Inside a carrier's closed steel hull, two motor controllers and a contactor need a shelf that also takes away the controllers' heat, which leaves only through their feet. The hull is 320 mm wide inside; from the shelf's middle there is room for 112 mm to the rear and 117 to the front, where the charger's cables run down. It rests on two steel ledges 20 wide and 200 long against the side walls, each with M6 threads 80 ahead of and behind the middle, 150 from the centre line. The controllers stand 45 behind the middle and 71 to either side, with feet at ±52 along and ±61 across; the contactor is 65 ahead and 62 to the left, with feet 45 to either side. All feet are 4 mm thick and take M5 × 10 screws. Sixty a year.

Heat decides the material: aluminium conducts about three times as well as mild steel, and the hull's walls are the only large cold surface near. The tray is a flat 5052-H32 plate, 220 × 316 × 6, left bare so that the controllers' feet stand on metal.

At 316 wide it leaves 2 mm to each wall and lies on 18 mm of each ledge over their whole length. That is 3,600 mm² a side for the heat to pass.

The M5 screws have 6 mm left below the 4 mm feet, and the plate's thickness gives them just that, 1.2 diameters of thread. All ten holes are tapped, so each unit can be changed from above. Four 6.6 mm holes take the M6 screws into the ledges. It is laser-cut, with 6 mm corners.

CAD program (CadQuery, mm):

```python
"""Drive tray. It is the motor controllers' heat sink, and passes their heat to the hull."""

import cadquery as cq

SIDES = (1, -1)  # left, right
CORNERS = [(1, 1), (1, -1), (-1, 1), (-1, -1)]
CLEAR = {3: 3.4, 4: 4.5, 5: 5.5, 6: 6.6, 8: 9, 10: 11, 12: 13.5, 16: 17.5, 20: 22}  # ISO 273 medium
PLATE = 8
HULL_Y = 168
HULL_IN = HULL_Y - PLATE
LEDGE = 20
LEDGE_HOLES = 160
TRAY_T = 6
TRAY_L, TRAY_W = 220, 316
CONTROLLER_AT, CONTROLLER_FEET = [(-45, s * 71) for s in SIDES], [(a * 52, b * 61) for a, b in CORNERS]
CONTACTOR_AT, SWITCH_FEET = (65, 62), [(0, s * 45) for s in SIDES]

LEDGE_Y = HULL_IN - LEDGE / 2
TRAY_SCREWS = [(a * LEDGE_HOLES / 2, b * LEDGE_Y) for a, b in CORNERS]


def moved(points, by):
    return [(x + by[0], y + by[1]) for x, y in points]


CONTROLLER_SCREWS = [p for at in CONTROLLER_AT for p in moved(CONTROLLER_FEET, at)]
SWITCH_SCREWS = moved(SWITCH_FEET, CONTACTOR_AT)

result = (
    cq.Workplane("XY")
    .box(TRAY_L, TRAY_W, TRAY_T, centered=(True, True, False))
    .edges("|Z")
    .fillet(6)
    .faces(">Z")
    .workplane(origin=(0, 0, TRAY_T))
    .pushPoints(TRAY_SCREWS)
    .hole(CLEAR[6])
    .pushPoints(CONTROLLER_SCREWS + SWITCH_SCREWS)
    .hole(5)
)
```
